- First reduction in a small servo: takes the motor's motion and passes it to a steel pinion on its own axis.
- Driven by: 8-tooth pinion, module 0.3, 20 degrees, shift +0.55, outside 3.25 mm, 8.55 mm away. Ratio 49:8, backlash 0.06 mm.
- Drives: a 12-tooth pinion, module 0.3, shift +0.3, whose lower 1.2 mm is turned down to 3.8 mm over the teeth. It enters from above, and the two must turn as one.
- Room: 15.3 mm across. From the thrust face below, 1.6 mm to the next wheel above.
- Load: 10.8 mN m from the motor at stall; about 2,700 rpm unloaded.
- Greased, in a closed case.
- 20,000 a year; the finest hob is module 0.3.

The tooth load is small: 10.8 mN m on a 1.2 mm pitch radius is 9 N. Over a face of 1.2 mm at module 0.3, with a form factor of only about 0.23, as shift and backlash thin the teeth, the root sees some 110 MPa. Free-cutting brass, which yields near 300 MPa as half-hard bar, carries that and needs no hardening, so the wheel is parted from C360 bar, broached and hobbed.

It has 49 teeth with a shift of -0.55, which balances the pinion's and keeps the centres at 8.55 mm. The outside comes to 14.97 mm. The whole backlash is taken off this wheel's teeth, leaving the small pinion at full thickness.

At 1.2 mm thick it clears the next wheel by 0.4 mm. The hole is broached to the pinion's own tooth form, 0.03 mm tight over the tips, so teeth carry the 66 mN m and the press fit only keeps the parts together. A countersink on the upper side leads the pinion in.

The model, in CadQuery:

```python
"""First wheel."""

import math
import cadquery as cq


class Gear:
    def __init__(self, module, teeth, shift, tip, thinned):
        self.module = module
        self.teeth = teeth
        self.shift = shift
        self.tip = tip
        self.thinned = thinned


MESHES = [  # module, pinion teeth, wheel teeth, shift, pinion's outside diameter, backlash
    (0.3, 8, 49, 0.55, 3.25, 0.06),  # the finest hob is module 0.3
    (0.3, 12, 52, 0.3, 4.35, 0.05),
    (0.4, 12, 36, 0.5, 5.9, 0.06),
    (0.5, 10, 33, 0.6, 6.4, 0.04),
]
PINIONS = [Gear(module, teeth, shift, tip, 0) for module, teeth, _, shift, tip, _ in MESHES]
WHEELS = [Gear(module, teeth, -shift, module * (teeth + 2 - 2 * shift), backlash) for module, _, teeth, shift, _, backlash in MESHES]
ROOT_ROUND = 0.25  # height of the root's rounding, in modules
FIRST_WHEEL_T = 1.2
STUB_DS = (3.8, 5.1, 5.4)  # each pinion's teeth are turned down and left soft, to key it in its wheel
STUB_PRESSES = (0.03, 0.02, 0.01)  # interference over their tips; the flanks have half of it
WHEEL_BORES = (3.3, 4.5, 4.8)  # before the keys are broached


def root_d(gear):
    return gear.module * (gear.teeth - 2.5 + 2 * gear.shift)


def flank(gear, outside=None, thinner=0, angle=20):
    """Radius and half angle of a tooth: over the rounded root, and at the start, middle and tip of the involute."""
    module, teeth, shift = gear.module, gear.teeth, gear.shift
    pressure = math.radians(angle)
    base, root, tip = module * teeth / 2 * math.cos(pressure), root_d(gear) / 2 + ROOT_ROUND * module, (outside or gear.tip) / 2
    thickness = module * (math.pi / 2 + 2 * shift * math.tan(pressure)) - gear.thinned - thinner

    def half_angle(radius):
        roll = math.acos(min(base / radius, 1))
        return thickness / (module * teeth) + math.tan(pressure) - pressure - math.tan(roll) + roll

    start = max(base, root)
    return [(r, half_angle(r)) for r in (root, start, (start + tip) / 2, tip)]


def polar(radius, angle):
    return radius * math.cos(angle), radius * math.sin(angle)


def gear_outline(gear, turned=0, **form):
    """Involute teeth, the first of them on +x."""
    root, start, middle, tip = flank(gear, **form)
    pitch = 2 * math.pi / gear.teeth
    first = math.radians(turned)
    outline = cq.Workplane("XY").moveTo(*polar(root[0], first - root[1]))
    for k in range(gear.teeth):
        at = k * pitch + first
        if start[0] > root[0]:
            outline = outline.lineTo(*polar(start[0], at - start[1]))
        outline = (
            outline.threePointArc(polar(middle[0], at - middle[1]), polar(tip[0], at - tip[1]))
            .threePointArc(polar(tip[0], at), polar(tip[0], at + tip[1]))
            .threePointArc(polar(middle[0], at + middle[1]), polar(start[0], at + start[1]))
        )
        if start[0] > root[0]:
            outline = outline.lineTo(*polar(root[0], at + root[1]))
        outline = outline.threePointArc(polar(root_d(gear) / 2, at + pitch / 2), polar(root[0], at + pitch - root[1]))
    return outline.close()


def pinion_turn(mesh):
    """Where a wheel shows it a tooth, the pinion stands half a pitch round."""
    return 0 if WHEELS[mesh].teeth % 2 else 180 / PINIONS[mesh].teeth


def stub_socket(stage):
    """The form of the hole in wheel 0, 1 or 2, which is tight on its pinion's stub."""
    press = STUB_PRESSES[stage]
    return dict(gear=PINIONS[stage + 1], turned=pinion_turn(stage + 1), outside=STUB_DS[stage] - press, thinner=press / 2)


def socket_mouth(stage):
    """Diameter of the lead-in of a flat wheel's socket."""
    return STUB_DS[stage] + 0.1


stage = 0
thickness = FIRST_WHEEL_T

wheel = (
    gear_outline(WHEELS[stage])
    .extrude(thickness)
    .faces(">Z")
    .workplane(origin=(0, 0, thickness))
    .cskHole(WHEEL_BORES[stage], socket_mouth(stage), 90)
    .cut(gear_outline(**stub_socket(stage)).extrude(thickness))
)

result = wheel
```
